The small parcel door of a delivery robot is a thin aluminium pan, 264 mm wide, and needs a stiff upper edge that also carries the M6 pivot stud of the link that stops the open door. Measured from the door's front edge, its inner face and the underside of its top flange, which reaches 18.5 mm inward, the stud stands at 73.5 mm back and 15.5 mm in, pointing down, and the link pulls on it sideways with up to 500 N, 5.5 mm below that flange. A hinge stiffener fills the first 19.5 mm from the front edge, the latch parts begin 19 mm below the flange, and the frame leaves 20 mm inward, or 30 within 20 mm of the stud; 100 a year, in damp air.

An angle fits the corner between the door's face and its top flange, and can be bonded to both. I fold it from 3 mm S355, 18 x 18 mm and 234 mm long. It starts 22 mm from the door's front edge, behind the hinge stiffener, and its lower edge ends 1 mm above the latch parts. Zinc plating covers the damp.

The stud sets the one odd feature. Its 6 mm hole reaches 18.5 mm from the door's face, so it would break out of an 18 mm leg. An ear 30 mm long carries the leg out to 25.5 mm there, inside the room round the stud, and leaves 7 mm of steel beyond the hole.

The link pulls 2.5 mm below the ear, so 4 mm below the middle of its thickness: 2,000 N mm on the 36 mm³ left beside the hole is 56 MPa, and S355 yields at 355. Spread over the 12 mm of the upper leg that the bend leaves flat, 500 N is about 0.18 MPa of shear. The pull also pries at the bond, with 2,750 N mm; if only the 30 mm at the stud took that, it would peak at 3.8 MPa. A structural acrylic bears over 10 MPa, so adhesive alone will hold it.

The part in CadQuery (millimetres):

```python
"""Locker rib, in the robot's coordinates: x runs back, y inward and z up.

The door's front edge is at x = 674, its inner face at y = -303.5, and the underside of its top flange at z = 923.5.
"""

import cadquery as cq

HALF = 305
EAVE = 928
THIN = 1.5
PLATE = 3
SILL_TOP = 167
GAP = 3
DOOR_TOP = EAVE - GAP
DOORS = {"cargo": (61, 624, SILL_TOP + GAP), "locker": (674, 938, 600)}
HINGE_AHEAD = 6.5
STIFFENER = 18
STAY_X = {"cargo": (160, 220), "locker": (80, 115)}  # the pivot on the door and the pin in the rail, behind the hinge
STAY_Y = -288
RIB_TOP = DOOR_TOP - THIN

door = "locker"

front, rear, y = DOORS[door][0] + STIFFENER + 4, DOORS[door][1] - 8, THIN - HALF
pivot_x = DOORS[door][0] - HINGE_AHEAD + STAY_X[door][0]
middle = (front + rear) / 2

angle = (
    cq.Workplane("YZ", origin=(front, 0, 0))
    .polyline([
        (y + STIFFENER, RIB_TOP),
        (y, RIB_TOP),
        (y, RIB_TOP - STIFFENER),
        (y + PLATE, RIB_TOP - STIFFENER),
        (y + PLATE, RIB_TOP - PLATE),
        (y + STIFFENER, RIB_TOP - PLATE),
    ])
    .close()
    .extrude(rear - front)
    .edges("|X")
    .edges(cq.selectors.NearestToPointSelector((middle, y, RIB_TOP)))
    .fillet(2 * PLATE)
    .edges("|X")
    .edges(cq.selectors.NearestToPointSelector((middle, y + PLATE, RIB_TOP - PLATE)))
    .fillet(PLATE)
)

lug = (
    cq.Workplane("XY", origin=(pivot_x, STAY_Y + 1, RIB_TOP - PLATE))
    .rect(30, STIFFENER)
    .extrude(PLATE)
    .edges("|Z")
    .fillet(6)
)

pivot_hole = cq.Workplane("XY", origin=(pivot_x, STAY_Y, RIB_TOP)).circle(6 / 2).extrude(-PLATE)

result = angle.union(lug).cut(pivot_hole)
```
